When power fails, a pin has to catch a robot joint's motor shaft through this part, which slips on the shaft at 2 N m so that nothing breaks. The shaft is 24.95 mm across. Two friction washers of 35 mm outside diameter press on the part's faces with 330 N. The pin stands parallel to the shaft at radius 34 mm. Raised, it offers a head 6.9 mm across; lowered, a 2 mm stem in a gap 3.3 mm high, which the part must pass freely at 3,030 rpm. The shaft may turn at most 90° before it is caught. The catch can come at full speed. Our presses give up to 80 tonnes, and 9,000 parts are needed a year.

A flat part in this number is a blanking job. I stamp it from 1.9 mm C45; about 300 mm of cut at 500 MPa takes some 30 tonnes. It is then hardened to 42 HRC, because the pin strikes the arms' edges at speed.

Four arms limit the free turn to 90°. They reach to radius 32.3 mm, which leaves 0.7 mm to the lowered pin's stem and overlaps the raised head by 1.75 mm. The thickness leaves 0.7 mm above and below in the pin's gap.

At 2 N m the pin pushes with about 63 N. On an 11.4 mm lever that bends an arm 5 mm wide with 720 N mm, or 91 MPa. Fillets of 3 mm at the roots ease the stress there, but they leave no reserve for a blow at full speed. At 3,030 rpm the part's own inertia of 5.8 kg mm² carries 0.29 J, which the slipping washers cannot take up in so short a blow. An arm at 42 HRC stores only some 0.04 J before it yields at about 1,200 MPa, and the rest can bend it by about 1°. The part must therefore be changed after each catch at full speed, until such catches on samples have shown how many it bears.

The centre disc is 40 mm across, so the washers bear on it fully. The 25.2 mm bore turns freely on the shaft.

The part in CadQuery (millimetres):

```python
"""Large brake star."""

import cadquery as cq

PIN_STEM = 2
PIN_GAP = 0.7
STAR_ARMS, STAR_ARM_W = 4, 5


class Large:
    front = (25, 37, 7)  # bearing 6805
    star_t, star_root, pin_r = 1.9, 20, 34


LARGE = Large()

j = LARGE
tip = j.pin_r - PIN_STEM / 2 - PIN_GAP

star = cq.Workplane("XY").circle(j.star_root).extrude(j.star_t)
arm = cq.Workplane("XY").box(tip, STAR_ARM_W, j.star_t, centered=(False, True, False))
for k in range(STAR_ARMS):
    star = star.union(arm.rotate((0, 0, 0), (0, 0, 1), k * 360 / STAR_ARMS))

star = (
    star.edges("|Z and (not (>X or <X or >Y or <Y))").fillet(3)
    .edges("|Z and (>X or <X or >Y or <Y)").fillet(1)
)

result = star.cut(cq.Workplane("XY").circle(j.front[0] / 2 + 0.1).extrude(j.star_t))
```
